- Keeps a removable drone wing from sliding off its spar tubes. Two pins a wing, four a drone, 12,000 a year.
- Datum: the outboard face of the wing's 2 mm root plate, against which the pin pulls. Distances run inward from it.
- The pin passes 5.2 mm holes in two root plates, then foam, then a 5.6 mm hole in a plywood frame that ends at 21 mm.
- A nylon latch plate, 1.8 mm thick, lies against that frame from 21 to 22.8 mm. Its sprung fork drops over the pin from above: round seat 4.15 mm, mouth 3.2 mm.
- Behind the root plate the wing's foam has a pocket 8.2 mm across and 1.6 mm deep.
- Load: 43 N outward, if the drone is swung by one wing at 3 g. The spar tubes take all bending.

At 12,000 a year a headed pin beats a turned one: the head is upset from wire, little metal is wasted, and the neck is rolled in. Aluminium 6061-T6 is light, and the load hardly tries it. The neck sees 43 N / 12.9 mm² = 3.3 MPa.

The head is 8 mm across and 1.5 mm thick, so it fits the foam pocket, bears on the root plate and is glued there. The 5 mm shank runs 20.7 mm to the neck.

The neck is 4.05 mm in diameter, which lets the fork's 4.15 mm seat close round it while the 3.2 mm mouth has to spring open first. It is 2.4 mm long for a 1.8 mm latch, with 0.3 mm of play on each side, so the latch still drops in when the glued stack varies a little.

Beyond the neck, 2.4 mm of full diameter holds the latch. A tapered end, 3 mm at the tip, finds the holes as the wing slides on.

The model, in CadQuery:

```python
"""Wing pin."""

import cadquery as cq

BAY_Y = 47
ROOT_Y = 68
PIN_D = 5
PIN_NECK = 4.05
LATCH_T = 1.8
LATCH_PLAY = 0.3

PIN_GRIP = ROOT_Y - BAY_Y
PIN_PROFILE = [
    (0, -1.5),
    (4, -1.5),
    (4, 0),
    (PIN_D / 2, 0),
    (PIN_D / 2, PIN_GRIP - LATCH_PLAY),
    (PIN_NECK / 2, PIN_GRIP - LATCH_PLAY),
    (PIN_NECK / 2, PIN_GRIP + LATCH_T + LATCH_PLAY),
    (PIN_D / 2, PIN_GRIP + LATCH_T + LATCH_PLAY),
    (PIN_D / 2, PIN_GRIP + 4.5),
    (1.5, PIN_GRIP + 5.5),
    (0, PIN_GRIP + 5.5),
]

result = (
    cq.Workplane("XZ")
    .polyline(PIN_PROFILE)
    .close()
    .revolve(360, (0, 0), (0, 1))
)
```
